We need the fixed ring of the main bearing in a strain wave gear unit, 5,000 a year. Take its front face as datum.

It fits a robot's 142 H7 bore, and 12 M5 bolts on a 132 mm circle clamp through it. Inside run 36 rollers, 8 mm across and 7.7 long, leaning 45 degrees in and out by turns, on a 111 mm circle 13.6 mm behind the datum. The inner ring is whole and 110 mm outside; rollers and spacers go in after it. A lip seal, 119 mm outside and 6 wide, sits at the front.

The flexible gear's 142 mm rim, 3.6 mm thick, bears 24.4 mm behind the datum, with a spigot of 121.98 x 1.2 mm and a 116 x 2 O-ring. Six M3 x 8 screws hold it, on the bolts' circle, in the middle of every second gap between them.

Loads are 433 Nm of torque, 460 Nm of tilt and 1,350 N. It runs in grease.

The rollers must get in past a whole inner ring. I keep this ring whole too, so that its preload doesn't depend on the robot's bolts, and give it a 12 mm radial loading hole. A roller measures at most 11.1 mm across its corners. A plug closes the hole, held by a 5 mm pin in a blind hole from behind.

It is 100Cr6, forged, turned and drilled. The raceway is then induction hardened and ground with the plug in place, so that no step crosses it. The vee is ground 0.004 mm closer than an 8 mm roller, for preload, with a relief at its root for the wheel.

The 112 mm bore clears the inner ring by 1 mm all round. The seal's seat is 6.2 mm deep, with a 20 degree lead-in. At the rear, the O-ring's groove leaves 1.5 mm for the 2 mm cord. Between the vee's relief and the bolt holes 1.7 mm of steel is left.

CAD program (FreeCAD, mm):

```python
"""Outer ring. z = 0 on the front face; the loading hole lies along +x."""

import math
import FreeCAD as App
import Part
from FreeCAD import Vector

EDGE = 0.5  # chamfer on outer edges
LEAD = 0.3  # lead-in on pilots, seats and holes
ROOT = 0.5  # radius in inside corners
roller_d = 8
roller_circle, roller_at = 111, -13.6
ring_gap = 1  # between the rings' lands
roller_preload = 0.004  # the raceways are ground this much closer than the rollers; the grade of rollers takes up what the rings stray
vee = (roller_d - roller_preload) / math.sqrt(2)  # from the roller circle to a raceway's apex
relief_width, relief_depth = 1.2, 0.4  # grinding relief at the apex
outer_d = 142
outer_width = 24.4  # the seam to the flexspline's rim
outer_bore = roller_circle + ring_gap
outer_circle, outer_holes = 132, 12
bolt_hole, bolt_mouth = 5.5, 6.2
seal_d = 119
seal_depth = 6.2
seat_lead, seat_lead_angle = 1, 20  # lead-in of the seal's seat, to ISO 6194
rim_pilot_d, rim_pilot, rim_seat = 122, 1.2, 1.4  # the flexspline's pilot, and the depth of its seat
rear_groove_d, rear_groove_width, rear_groove_depth = 120.5, 2.5, 1.5  # for O-ring 116 x 2, from the pilot's face
rim_screws = 6
rim_thread = 3
rim_tap_depth, rim_drill_depth = 5.5, 7.5
plug_d = 12
pin_d = 5
pin_depth = 20.6
pin_circle = 130
COARSE = {3: 0.5, 4: 0.7, 5: 0.8}


def polar(r, angle):
    return r * math.cos(math.radians(angle)), r * math.sin(math.radians(angle))


def half_section(points):
    """A half section through (r, z) points."""
    corners = [Vector(r, 0, z) for r, z in points]
    return Part.Face(Part.makePolygon(corners + corners[:1]))


def turned(points):
    """The half section through (r, z) points, revolved about z."""
    return half_section(points).revolve(Vector(0, 0, 0), Vector(0, 0, 1), 360)


def raceway(land_r, side, z):
    """A V raceway with its relief, front to rear. side is 1 in the outer ring and -1 in the inner."""
    apex = roller_circle / 2 + side * vee
    half, neck = abs(apex - land_r), relief_width / 2
    return [(land_r, z + half), (apex - side * neck, z + neck), (apex + side * relief_depth, z + neck),
            (apex + side * relief_depth, z - neck), (apex - side * neck, z - neck), (land_r, z - half)]


def blind_hole(d, depth, bore_depth, core_d, mouth):
    """A chamfered hole, d across to depth, over a drilled core that ends in the drill's point. It runs up from z = 0."""
    point = core_d / 2 / math.tan(math.radians(70))
    step = [(d / 2, depth), (core_d / 2, depth)] if core_d < d else []
    return turned([(0, 0), (mouth / 2, 0), (d / 2, (mouth - d) / 2), *step,
                   (core_d / 2, bore_depth), (0, bore_depth + point)])


def tapped_hole(d, depth, bore_depth):
    return blind_hole(d, depth, bore_depth, d - COARSE[d], d + 0.2)


def countersunk_hole(d, mouth, depth):
    """A hole down from z = 0 with a 90 degree countersink, which runs on 1 mm above."""
    return turned([(0, 1), (mouth / 2 + 1, 1), (d / 2, (d - mouth) / 2), (d / 2, -depth), (0, -depth)])


outer_bolts = [polar(outer_circle / 2, (k + 0.5) * 360 / outer_holes) for k in range(outer_holes)]
rim_screw_spots = [polar(outer_circle / 2, (k + 0.5) * 360 / rim_screws) for k in range(rim_screws)]
pin_spot = polar(pin_circle / 2, 0)
seat_flare = seat_lead * math.tan(math.radians(seat_lead_angle))

r, bore, seat, pilot, rear = outer_d / 2, outer_bore / 2, seal_d / 2, rim_pilot_d / 2, -outer_width
floor = rear + rim_seat
ring = turned([
    (seat + seat_flare, 0), (seat, -seat_lead), (seat, -seal_depth), (bore, -seal_depth), *raceway(bore, 1, roller_at),
    (bore, floor + LEAD), (bore + LEAD, floor), (pilot, floor), (pilot, rear + LEAD), (pilot + LEAD, rear),
    (r - EDGE, rear), (r, rear + EDGE), (r, -EDGE), (r - EDGE, 0)])
inside_corners = [e for e in ring.Edges if isinstance(e.Curve, Part.Circle)
                  and any(abs(e.Curve.Radius - radius) < 1e-4 and abs(e.Curve.Center.z - z) < 1e-4
                          for radius, z in ((seat, -seal_depth), (pilot, floor)))]
ring = ring.makeFillet(ROOT, inside_corners)

bolt = countersunk_hole(bolt_hole, bolt_mouth, outer_width + 1)
ring = ring.cut([bolt.translated(Vector(x, y, 0)) for x, y in outer_bolts])

groove_height = rim_pilot + rear_groove_depth
groove = Part.makeCylinder(rear_groove_d / 2, groove_height, Vector(0, 0, rear)).cut(
    Part.makeCylinder(rear_groove_d / 2 - rear_groove_width, groove_height, Vector(0, 0, rear)))
ring = ring.cut(groove)

screw = tapped_hole(rim_thread, rim_tap_depth, rim_drill_depth)
pin = blind_hole(pin_d, pin_depth, pin_depth, pin_d, pin_d + 2 * LEAD)
ring = ring.cut([screw.translated(Vector(x, y, rear)) for x, y in rim_screw_spots])
ring = ring.cut(pin.translated(Vector(*pin_spot, rear)))

plug = countersunk_hole(plug_d, plug_d + 2 * EDGE, r - bore + 2)
plug.Placement = App.Placement(Vector(r, 0, roller_at), App.Rotation(Vector(0, 1, 0), 90))
ring = ring.cut(plug)

result = ring
Part.show(result)
```
